At the rear of a caulking gun, this part joins the trough that holds the cartridge to the handle, and guides a 7 mm rod that slides and turns on the common axis. Measured from the plane where the handle's flanges lie against its back, the half-round trough, 52.4 mm across outside, starts 3 mm ahead and needs at least 10 mm of overlap; the flanges reach 25 mm to each side and carry four 5 mm jig holes at 16.2 mm sideways and 10.5 mm up and down. The rod's pushing disc must stop against this part no more than 4 mm ahead of the plane, up to 1,000 N pulls trough and handle apart, and the gun is used outdoors and made 200,000 times a year.

The job is to turn a pull spread round a half tube into a pull on two flat flanges. A round cup does this in one piece, drawn from 1.4 mm S355 sheet and powder coated after welding.

Its bore is 52.4 mm, to take the trough, and its 15 mm depth gives 12 mm of overlap for spot welds. The bottom corner is restruck to 1.4 mm inside. That clears the trough's end and leaves the back flat out to 24.8 mm radius for the flange welds.

The rod runs in a collar turned up from the sheet, with a 7.5 mm bore. It is 2.8 mm high overall and is also the disc's stop, within the 4 mm allowed. Four 5 mm holes match those in the flanges, for the welding jig.

The part in OpenSCAD (millimetres):

```openscad
/*
Rear cup, lying on its back: z runs ahead from the plane of the handle's flanges, x sideways and y up.

In the names of the holes and dimples, Y means sideways and Z means up.
*/

$fn = 96;

CUP_T = 1.4;
CRADLE_R = 26.2; // the trough's outside radius, and the cup's inside
CUP_R = CRADLE_R + CUP_T;
CUP_DEPTH = 15;
CUP_CORNER = 2.8;
GUIDE_D = 7.5;
COLLAR_L = 2.8;
COLLAR_R = 0.3;
GUIDE_R = GUIDE_D / 2;
COLLAR_BEND = COLLAR_R + CUP_T;
JIG_HOLE_D = 5;
JIG_Y = 16.2;
JIG_Z = 10.5;
DIMPLE_Y = 20.5;
DIMPLE_R = 3;
DIMPLE_DEPTH = 0.2;
JIG_HOLES = [for (y = [-JIG_Y, JIG_Y], z = [-JIG_Z, JIG_Z]) [y, z]];
DIMPLES = [for (y = [-DIMPLE_Y, DIMPLE_Y]) [y, 0, CUP_T - DIMPLE_DEPTH + DIMPLE_R]];

// points of an arc about c, from angle a to angle b
function arc(c, r, a, b, n = 24) =
    [for (i = [0:n]) c + r * [cos(a + (b - a) * i / n), sin(a + (b - a) * i / n)]];

module cup() {
    bend = [GUIDE_R + COLLAR_BEND, COLLAR_BEND];
    corner = [CUP_R - CUP_CORNER, CUP_CORNER];

    rotate_extrude($fn = 192)
        polygon(concat(
            // outer face, from the collar to the rim
            [[GUIDE_R, COLLAR_L]],
            arc(bend, COLLAR_BEND, 180, 270),
            arc(corner, CUP_CORNER, 270, 360),
            [[CUP_R, CUP_DEPTH]],
            // inner face, back to the collar
            [[CRADLE_R, CUP_DEPTH]],
            arc(corner, CUP_CORNER - CUP_T, 360, 270),
            arc(bend, COLLAR_R, 270, 180),
            [[GUIDE_R + CUP_T, COLLAR_L]]
        ));
}

module jig_holes() {
    for (p = JIG_HOLES)
        translate([p[0], p[1], -1])
            cylinder(d = JIG_HOLE_D, h = CUP_DEPTH);
}

module dimples() {
    for (p = DIMPLES)
        translate(p)
            sphere(r = DIMPLE_R);
}

difference() {
    cup();
    jig_holes();
    dimples();
}
```
